- Joins a robot's wrist to the gearbox that rolls it, with the wrist's wires running inside.
- Datum: the gearbox's output face; z toward the wrist.
- Gearbox: output disc 62 mm across, standing 4 mm proud; eight M4 threads on a 46 mm circle, the first at 0°; 4 mm pin hole at radius 23, bearing 67.5°.
- A plastic wire sleeve, 19 mm across, passes through. Its rim, 34 mm across and 3 thick, lies on the output face.
- Wrist, face at z 162: spigot 55.85 mm across, 4 long; six M5 clearance holes on a 66 mm circle, the first at 0°; 4 mm pin hole at radius 33, bearing 90°.
- A 75 mm lip seal runs at z 22 to 30. A fixed ring, 82 mm inside, surrounds z 30 to 33. Its front face has a zero notch, 4 mm wide, at bearing 90°; with the roll axis at zero, a gauge blade drops into it and into one in the tube.
- Loads: 150 N m bending and 56 N m torque, reversing.
- Dust and spatter; 300 a year.

Bending is mild. On the 75 mm seal land over the 56 mm bore it gives 150 N m / 28,500 mm³ = 5 MPa. The joints set the shape, and aluminium keeps the weight off the elbow.

At the rear a floor 7 mm thick takes the eight M4 screws. Their friction holds 8 × 4 kN × 0.15 × 23 mm = 110 N m, twice the torque, so the dowel only sets the angle. A recess 62 mm wide and 3 deep centres the tube on the gearbox. The sleeve's rim lies in a pocket 3.2 mm deep, so the screws clamp metal and not plastic.

At the front the wall is 10 mm, enough for M5 threads. Outside, the tube steps up to 80 mm past the seal land and tapers to 76. It is turned and bored from bar and painted outside, except on the seal land, which needs hard anodising because a lip seal would soon groove bare aluminium. The zero notch and the faces, recess and bore of both joints stay free of paint, which would spoil their fit and creep under the screws' load.

CAD program (build123d, mm):

```python
"""Forearm tube."""

import math
from functools import cache
from typing import NamedTuple
from build123d import *

FOREARM_LENGTH = 640
STOCK = 3
LEAD = 0.5  # lead-in chamfer of seats and spigots
DOWEL_GRIP = 0.02  # a dowel is this much over the hole that keeps it
PITCH = {3: 0.5, 4: 0.7, 5: 0.8, 6: 1, 8: 1.25, 10: 1.5, 14: 2, 16: 2}
CLEAR = {3: 3.4, 4: 4.5, 5: 5.5, 6: 6.6, 8: 9, 10: 11, 14: 15.5, 16: 18}
DRILL_POINT = 140
GROOVE_WIDTH = 2.5
NOTCH = 4


def at(x, y, z, way="+Z"):
    """A place whose z axis points the given way."""
    z_dir = [(way[0] == "+") * 2 - 1 if way[1] == axis else 0 for axis in "XYZ"]
    return Plane((x, y, z), (0, z_dir[0], 0) if way[1] == "X" else (1, 0, 0), z_dir).location


def lift(z):
    return Pos(0, 0, z)


def flip(z=0):
    """A face at height z that looks down."""
    return at(0, 0, z, "-Z")


def polar(radius, angle):
    return radius * math.cos(math.radians(angle)), radius * math.sin(math.radians(angle))


def ring(pcd, count, start=0):
    return tuple(polar(pcd / 2, start + 360 * k / count) for k in range(count))


def corners(x, y):
    return (x, y), (-x, y), (-x, -y), (x, -y)


def from_below(points):
    """The same points in a face that looks down."""
    return tuple((x, -y) for x, y in points)


class Holes(NamedTuple):
    """A pattern of holes in a face. kind: drill, flat, tap, ream, bore or groove. A tapped hole's depth is that of its thread."""
    face: Location
    points: tuple
    d: float
    depth: float
    kind: str = "drill"
    through: bool = False
    fine: float = 0  # pitch of a fine thread

    @property
    def pitch(self):
        return self.fine or PITCH[self.d]

    @property
    def core(self):
        """The drill that makes the hole."""
        return round(self.d - self.pitch + 0.01, 1) if self.kind == "tap" else self.d

    @property
    def drilled(self):
        return self.depth + 3 * self.pitch if self.kind == "tap" and not self.through else self.depth

    def places(self, above=0):
        return [self.face * Pos(x, y, above) for x, y in self.points]


def clearance(face, points, screw, depth):
    return Holes(face, points, CLEAR[screw], depth, through=True)


def tapped(face, points, screw, depth, through=False, fine=0):
    return Holes(face, points, screw, depth, "tap", through, fine)


def reamed(face, points, d, depth, through=False):
    """Holes for dowels, H7."""
    return Holes(face, points, d, depth, "ream", through)


def dowel_seats(face, points, dowel, through=0):
    """Holes that keep their dowels: reamed under size; blind, or through so much metal."""
    return reamed(face, points, dowel[0] - DOWEL_GRIP, through or dowel[1] / 2 + 1, bool(through))


class Facing(NamedTuple):
    """A milled plane, x0 to x1 by y0 to y1 in the face."""
    face: Location
    x0: float
    x1: float
    y0: float
    y1: float
    stock: float = STOCK


class Notch(NamedTuple):
    """A zero notch: a slot in a face, from its round end along x."""
    face: Location
    length: float
    depth: float


TUBE_DOWEL = (4, 12)
W4_OUT_Z = 19
W4_OUTPUT = 62
W4_OUT_PCD = 46
FRONT_SEAL = (75, 90, 8)
NOSE_END = 278
REDUCER_4_X = 255
COLLAR_LENGTH = 29
TUBE_ROOT, TUBE_TIP, TUBE_BORE, TUBE_FLOOR, TUBE_PCD, TUBE_PILOT = 80, 76, 56, 7, 66, 3  # a recess centres it on the gearbox's output
LINER = 19
LINER_RIM, LINER_RIM_T, LINER_PLAY = 34, 3, 0.2  # its rim lies shut in between the tube and the gearbox, with play across and along, so that the screws clamp metal on metal
FORK_REAR = -204
TUBE_LENGTH = FOREARM_LENGTH + FORK_REAR - REDUCER_4_X - W4_OUT_Z
TUBE_STEP = NOSE_END + COLLAR_LENGTH - 2 - REDUCER_4_X - W4_OUT_Z  # the seal's land ends inside the fixed ring
TUBE_REAR_HOLES = clearance(lift(TUBE_FLOOR), ring(W4_OUT_PCD, 8), 4, TUBE_FLOOR)
TUBE_FRONT_HOLES = tapped(lift(TUBE_LENGTH), ring(TUBE_PCD, 6), 5, 13)
TUBE_REAR_DOWEL = dowel_seats(flip(), from_below([polar(W4_OUT_PCD / 2, 67.5)]), TUBE_DOWEL, TUBE_FLOOR)
TUBE_FRONT_DOWEL = dowel_seats(lift(TUBE_LENGTH), ((0, TUBE_PCD / 2),), TUBE_DOWEL)
TUBE_ZERO = Notch(at(0, TUBE_ROOT / 2, TUBE_STEP + 6, "+Y") * Rot(0, 0, -90), 2 * NOTCH, 1.5)


def outline(points, radius=0):
    """A polygon; a point's third number is its own corner radius."""
    area = sum(a[0] * b[1] - a[1] * b[0] for a, b in zip(points, (*points[1:], points[0])))
    with BuildSketch() as shape:
        Polygon(*[p[:2] for p in points[::1 if area > 0 else -1]], align=None)
        for p in points:
            if r := p[2] if len(p) > 2 else radius:
                fillet(shape.vertices().sort_by_distance((*p[:2], 0))[0], r)
    return shape.face()


def rounded(width, height, radius, x=0, y=0):
    return outline([(x + u, y + v) for u, v in corners(width / 2, height / 2)], radius)


def slot(start, end, width):
    with BuildSketch() as shape:
        SlotCenterPoint((Vector(start) + Vector(end)) / 2, end, width)
    return shape.face()


@cache
def turned(*profile):
    """A (radius, z) profile revolved about z."""
    with BuildPart() as body:
        revolve(Plane.XZ * outline(profile), Axis.Z)
    return body.part


def prism(shape, start, end, edge=0):
    """A shape from one height to another, with both rims rounded."""
    with BuildPart() as body:
        extrude(lift(start) * shape, end - start, dir=(0, 0, 1))
        if edge:
            fillet([e for k in (0, -1) for e in body.edges().group_by(Axis.Z)[k]], edge)
    return body.part


def put(body, *places, mode=Mode.ADD):
    with Locations(*(places or [Location()])):
        add(body, mode=mode)


def cut(body, *places):
    put(body, *places, mode=Mode.SUBTRACT)


def hole_body(h):
    r, start = h.d / 2, 1 if h.through else 0
    if h.kind == "groove":
        return turned((r - GROOVE_WIDTH / 2, 0), (r - GROOVE_WIDTH / 2, -h.depth), (r + GROOVE_WIDTH / 2, -h.depth), (r + GROOVE_WIDTH / 2, 0))
    mouth = ((0, 0), (r + LEAD, 0), (r, -LEAD)) if h.kind == "bore" else ((0, start), (r, start))
    if h.through or h.kind in ("flat", "bore"):
        return turned(*mouth, (r, -h.depth - start), (0, -h.depth - start))
    core = h.core / 2 if h.kind != "ream" else r - 0.1
    end = h.drilled + (h.kind == "ream")
    step = ((r, -h.depth), (core, -h.depth)) if core < r else ()
    return turned(*mouth, *step, (core, -end), (0, -end - core / math.tan(math.radians(DRILL_POINT / 2))))


def machine(*features):
    """Cuts facings, notches and hole patterns from the part that is being built."""
    for f in features:
        if isinstance(f, Facing):
            cut(prism(rounded(f.x1 - f.x0, f.y1 - f.y0, 0, (f.x0 + f.x1) / 2, (f.y0 + f.y1) / 2), 0, f.stock + 0.5), f.face)
        elif isinstance(f, Notch):
            cut(prism(slot((0, 0), (f.length, 0), NOTCH), -f.depth, 1), f.face)
        else:
            cut(hole_body(f), *f.places())


pilot, land, bore, end = W4_OUTPUT / 2, FRONT_SEAL[0] / 2, TUBE_BORE / 2, TUBE_LENGTH
way, recess, depth = (LINER + LINER_PLAY) / 2, (LINER_RIM + LINER_PLAY) / 2, LINER_RIM_T + LINER_PLAY
with BuildPart() as tube:
    add(turned((recess + LEAD, 0), (pilot, 0), (pilot, LEAD - TUBE_PILOT), (pilot + LEAD, -TUBE_PILOT), (land - 1.5, -TUBE_PILOT), (land, 4 - TUBE_PILOT), (land, TUBE_STEP), (TUBE_ROOT / 2, TUBE_STEP),
               (TUBE_TIP / 2, end - LEAD), (TUBE_TIP / 2 - LEAD, end), (bore + LEAD, end), (bore, end - LEAD), (bore, TUBE_FLOOR), (way, TUBE_FLOOR), (way, depth), (recess, depth), (recess, LEAD)))
    machine(TUBE_REAR_HOLES, TUBE_REAR_DOWEL, TUBE_FRONT_HOLES, TUBE_FRONT_DOWEL, TUBE_ZERO)

result = tube.part
```
